This cover closes the column side of a robot arm's waist and turns with it. From the waist axis, x forward, y toward the column and heights above the bench, it is screwed to a turntable of 107 mm radius round (-22, 33), top at 92 mm, by M4 screws at (69.4, 73.7) and (-113.4, 73.7). It must clear a fixed disc whose top is at 32 mm, hide a 56.4 mm square motor at (0, 99) that rises to 123 mm, and fit round a column 80 mm wide from y = 60 to 90, whose own cover begins at 156 mm. On the side away from the column it joins a second cover that ends at y = 59, with an outside radius falling from 123 mm at height 35 to 107.5 mm at 106, and above that a dome 130 mm wide about x = 0 that rises to 138 mm; 60 a year, wiped clean, no load but knocks.

At 60 a year a mould for injection can't be paid back, so the skirt is vacuum-formed in ABS, trimmed on a router and drilled in a jig. The 2 mm drawn is the mean wall after forming: about 49,000 mm² of surface comes from 20,000 mm² of plan, so the sheet must start at about 5 mm. A 2 mm sheet would thin to about 0.8 mm. Every wall has to leave the former. The round part leans about 8.5°, and the collar over the motor 7°.

The hem stops at 35 mm, 3 mm above the fixed disc. The collar rises to 154 mm, over the motor and just under the column's cover. Its cut-out leaves 0.5 mm on each side of the column.

At the seam the skirt steps outward and laps nearly 11 mm over the other cover with a gap of 0.3 mm. The lap hides differences between two formed sheets. At the dome there is no lap, and the two edges stand a little over 1 mm apart.

The screws sit in tapered pockets that reach down to the turntable, so they clamp the sheet flat instead of bending it. A formed wall varies in thickness, and each hole therefore has a 10 mm spot face, 0.3 mm deep.

CAD program (build123d, mm):

```python
"""Outer skirt."""

import math
from functools import cache
from build123d import *

CLEARANCE = {3: 3.4, 4: 4.5, 5: 5.5, 6: 6.6, 8: 8.5, 10: 11}
TABLE_CENTRE = (-22, 33)
TABLE_Z = 72
TABLE_T = 20
TABLE_TOP = TABLE_Z + TABLE_T
COLUMN_W = 80
COLUMN_DEPTH = 30
COLUMN_Y = 60
COLUMN_FACE = COLUMN_Y + COLUMN_DEPTH
WALL = 2
LAP_GAP = 0.3
SEAT_D, SEAT_DEPTH = 10, 0.3  # a formed wall varies, so its screws sit in spot faces
DRUM = [(123, 35), (114, 95), (110.5, 97.5), (107.5, 106)]  # radius, height
DOME_R, DOME_TOP_R, DOME_TOP, WING = 65, 33, 138, (20, 126)
COLLAR_R, COLLAR_TOP, COLLAR_DRAFT = 45, 154, 7
SKIRT_SEAM, SKIRT_LAP, SKIRT_SCREW_R, SKIRT_SCREW_ANGLES, SKIRT_POCKET_W = 59.5, 11, 100, (24, 156, 215, 337), 15


def tan(angle):
    return math.tan(math.radians(angle))


def polar(r, angle, centre=(0, 0)):
    return centre[0] + r * math.cos(math.radians(angle)), centre[1] + r * math.sin(math.radians(angle))


def spun(angle):
    return Rot(0, 0, angle)


def up(z):
    return Pos(0, 0, z)


SKIRT_SCREW_PLACES = [Pos(*polar(SKIRT_SCREW_R, angle, TABLE_CENTRE)) * spun(angle) for angle in SKIRT_SCREW_ANGLES]


def border(faces):
    edges = [edge for face in faces for edge in face.edges()]
    return [edge for edge in edges if sum(edge.is_same(other) for other in edges) == 1]


@cache
def drum(grow):
    """The round part that this cover shares with the second one, without the four pockets, two in each cover, in which their screws sit."""
    (hem, low), *rest = DRUM
    with BuildPart() as part:
        with BuildSketch(Plane.XZ) as side:
            corners = [(hem + 10 * (hem - rest[0][0]) / (rest[0][1] - low), low - 10), *rest]
            Polygon(*corners, *[(-r, z) for r, z in corners[::-1]], align=None)
            if grow:
                offset(amount=grow, kind=Kind.INTERSECTION)
            fillet(side.vertices().group_by(Axis.Y)[-1], 5 + grow)
            split(bisect_by=Plane.YZ)
        revolve(axis=Axis.Z)
        split(bisect_by=Plane.XY.offset(low), keep=Keep.TOP)
    return Pos(*TABLE_CENTRE) * part.part


@cache
def skirt_skin(grow, collar):
    top = DRUM[-1][1]
    with BuildPart() as dome:
        for z in (top - 4, DOME_TOP + grow):
            with BuildSketch(Plane.XY.offset(z)):
                with BuildLine():
                    CenterArc((0, 0), DOME_R, 180, 180)
                    Polyline((DOME_R, 0), (DOME_R, COLUMN_FACE), WING, (-WING[0], WING[1]), (-DOME_R, COLUMN_FACE), (-DOME_R, 0))
                make_face()
                slope = (DOME_R - DOME_TOP_R) / (DOME_TOP - top)
                offset(amount=grow * math.hypot(1, slope) - (z - top) * slope, kind=Kind.INTERSECTION)
        loft(ruled=True)
        fillet(dome.edges().group_by(Axis.Z)[-1], 8 + grow)
    with BuildPart() as skin:
        add(drum(grow))
        add(dome.part)
        if collar:
            with BuildPart() as tower:
                with BuildSketch(Plane.XY.offset(TABLE_TOP)):
                    with Locations((0, COLUMN_FACE / 2)):
                        SlotCenterToCenter(COLUMN_FACE, 2 * (COLLAR_R + grow + (COLLAR_TOP - TABLE_TOP) * tan(COLLAR_DRAFT)), rotation=90)
                extrude(amount=COLLAR_TOP + grow - TABLE_TOP, taper=COLLAR_DRAFT)
                fillet(tower.edges().group_by(Axis.Z)[-1], 3.5 + grow)
        with BuildSketch(Plane.XY.offset(TABLE_TOP + WALL + grow)):
            for place in SKIRT_SCREW_PLACES:
                with Locations(place * Pos(SKIRT_POCKET_W, 0)):
                    SlotCenterToCenter(2 * SKIRT_POCKET_W, SKIRT_POCKET_W - 1.8 * grow)  # the sheet thins in them
        extrude(amount=DOME_TOP - TABLE_TOP, taper=-8, mode=Mode.SUBTRACT)
        if not grow:
            pockets = [face for face in skin.faces() if min((face.center() - (place * up(TABLE_TOP + 8)).position).length for place in SKIRT_SCREW_PLACES) < 10]
            fillet(border(pockets), 1.5)
    return skin.part


def skirt_lap(grow, end):
    """The band of the outer half that closes over the inner one, up to y = end."""
    with BuildPart() as band:
        add(drum(grow))
        split(bisect_by=Plane.XZ.offset(-end), keep=Keep.TOP)
        chamfer(band.faces().sort_by(Axis.Y)[-1].edges().sort_by(Axis.Z)[1:], WALL)
    return band.part


@cache
def outer_skirt_room():
    with BuildPart() as room:
        add(skirt_skin(-WALL, True))
        add(skirt_lap(LAP_GAP, SKIRT_SEAM + WALL))
    return room.part


with BuildPart() as skirt:
    add(skirt_skin(0, True))
    split(bisect_by=Plane.XZ.offset(-SKIRT_SEAM - 1), keep=Keep.BOTTOM)
    add(skirt_lap(LAP_GAP + WALL, SKIRT_SEAM + WALL * (1 + tan(22.5))))
    add(outer_skirt_room(), mode=Mode.SUBTRACT)
    split(bisect_by=Plane.XZ.offset(SKIRT_LAP - SKIRT_SEAM), keep=Keep.BOTTOM)
    with BuildSketch(Plane.XY.offset(TABLE_TOP)) as notch:  # round the dome and the column
        Rectangle(2 * DOME_R + 2, 2 * (SKIRT_SEAM + 1))
        Rectangle(COLUMN_W + 1, 2 * (COLUMN_FACE + 1.5))
        fillet(notch.vertices().group_by(Axis.Y)[-1], 2.6)
    extrude(amount=COLLAR_TOP, mode=Mode.SUBTRACT)
    with Locations(*[place * Pos(0, 0, TABLE_TOP + WALL) for place in SKIRT_SCREW_PLACES[:2]]):
        CounterBoreHole(CLEARANCE[4] / 2, SEAT_D / 2, SEAT_DEPTH, 2 * WALL)

result = skirt.part
```
